A winch's gearmotor turns a steel pinion of 30 teeth, module 1.5, 20 degrees, whose axis lies 90 mm from the drum shaft. Design the gear on that shaft, which is 15 mm across and has a 4 mm cross pin, 30 mm long, pressed through it. Measured from the pin's axis along the shaft, the pinion covers 1 to 13 mm, and a retaining clip sits at 12.1 mm. The gear must carry 7.5 N m, and 12 briefly at a stall, at 6 rpm, without oil and in damp salt air. The case leaves a radius of 72.5 mm, and 71 at its four screw bosses. Behind the pin's axis, the case's floor begins at 2.5 mm, with a 32 mm hole round the shaft, and the bearing's pedestal at 5 mm. Fifteen a year.

The centre distance fixes the teeth: 2 × 90 / 1.5 − 30 = 90, a ratio of three. The tip radius is 69 mm, which leaves 3.5 mm in the case, and 2 mm at its screw bosses.

Acetal runs dry on steel and does not rust. At a stall the teeth carry 12 / 0.0675 = 178 N; on a 10 mm face with a form factor of 0.44 that is 27 MPa, acceptable for short spells at this speed.

A slot 4.1 mm wide crosses the 30 mm hub, so the gear slides over the pin already in the shaft. The hub ends 4 mm behind the pin's axis, 1 mm short of the pedestal, and has 1 mm round it in the case's hole. At a stall each of the pin's ends presses on the hub with 12 / (2 × 0.01125) = 533 N. That is 18 MPa over the pin's full width, but a round pin touches the slot's flat wall only along a line, so the acetal yields there: at 65 MPa the contact, 7.5 mm long, is 1.1 mm wide, a groove under 0.1 mm deep. The winch's load always pulls the same way, so the groove does no harm. The web then rests on the pin, from 2 to 12 mm, and the clip holds it from the other side with 0.1 mm play. Within the pinion's width, 1 mm is spare at each side.

The blank is turned and the teeth hobbed on its bore, so they run true to the shaft. Six 30 mm holes take out 60 g.

The model, in build123d:

```python
"""Winch wheel. z = 0 is the web's face that rests on the pin, 2 mm along the shaft from the pin's axis; the slotted hub points to -z."""

import math
from build123d import *

JOURNAL_D = 15
PIN_D = 4
BORE_LEAD = 0.8
MODULE = 1.5
WHEEL_TEETH = 90
BACKLASH = 0.15
WHEEL_T = 10
WHEEL_HUB = (30, 6)
WHEEL_HOLES = (6, 39, 30)
STANDING = (Align.CENTER, Align.CENTER, Align.MIN)
UP = (0, 0, 1)
CUT = Mode.SUBTRACT


def polar(r, angle):
    return r * math.cos(math.radians(angle)), r * math.sin(math.radians(angle))


def level(points, z):
    return [(x, y, z) for x, y in points]


def facing(point, way, across=None):
    """A place whose z points along way."""
    return Plane(origin=point, x_dir=across, z_dir=way).location


def rods(d, starts, way, length, mode=Mode.ADD):
    with Locations(*[facing(p, way) for p in starts]):
        Cylinder(d / 2, length, align=STANDING, mode=mode)


def holes(d, starts, way, depth):
    rods(d, starts, way, depth, CUT)


def disc(d, z0, z1, mode=Mode.ADD):
    rods(d, [(0, 0, z0)], UP, z1 - z0, mode)


def block(xs, ys, zs, mode=Mode.ADD, corner=0):
    with BuildSketch(Plane.XY.offset(zs[0])) as plan, Locations((sum(xs) / 2, sum(ys) / 2)):
        RectangleRounded(xs[1] - xs[0], ys[1] - ys[0], corner) if corner else Rectangle(xs[1] - xs[0], ys[1] - ys[0])
    extrude(plan.sketch, zs[1] - zs[0], mode=mode)


def both(size):
    return -size / 2, size / 2


def spun(profile, mode=Mode.ADD):
    """Revolves a profile of (radius, z) about z."""
    with BuildSketch(Plane.XZ) as half:
        Polygon(*profile, align=None)
    revolve(half.sketch, Axis.Z, mode=mode)


def gear_outline(teeth):
    """Involute teeth, 20 degrees, with one of them on +x."""
    pitch_r = MODULE * teeth / 2
    base, tip, root = pitch_r * math.cos(math.radians(20)), pitch_r + MODULE, pitch_r - 1.25 * MODULE
    involute = lambda r: math.tan(math.acos(base / r)) - math.acos(base / r)
    half = lambda r: math.degrees((math.pi * MODULE / 2 - BACKLASH) / (2 * pitch_r) + involute(pitch_r) - involute(max(r, base)))
    radii, step = (root, (root + tip) / 2, tip), 360 / teeth
    edges = []
    for a in (k * step for k in range(teeth)):
        edges += [Edge.make_three_point_arc(*[polar(r, a - half(r)) for r in radii]), Edge.make_line(polar(tip, a - half(tip)), polar(tip, a + half(tip))),
                  Edge.make_three_point_arc(*[polar(r, a + half(r)) for r in radii[::-1]]), Edge.make_line(polar(root, a + half(root)), polar(root, a + step - half(root)))]
    return Face(Wire(edges))


def led_in_bore(d, mouth, end):
    """Radius and z of a bore that is chamfered at its mouth."""
    return [(d / 2 + BORE_LEAD, mouth), (d / 2, mouth + math.copysign(BORE_LEAD, end - mouth)), (d / 2, end)]


def wheel_holes():
    count, r, _ = WHEEL_HOLES
    return [polar(r, 360 * k / count) for k in range(count)]


hub, long = WHEEL_HUB
with BuildPart() as wheel:
    extrude(gear_outline(WHEEL_TEETH), WHEEL_T)
    disc(hub, -long, 0)
    spun([(0, -long), *led_in_bore(JOURNAL_D, -long, WHEEL_T), (0, WHEEL_T)], CUT)
    block(both(2 * hub), both(PIN_D + 0.1), (-long, 0), CUT)
    holes(WHEEL_HOLES[2], level(wheel_holes(), 0), UP, WHEEL_T)

result = wheel.part
```
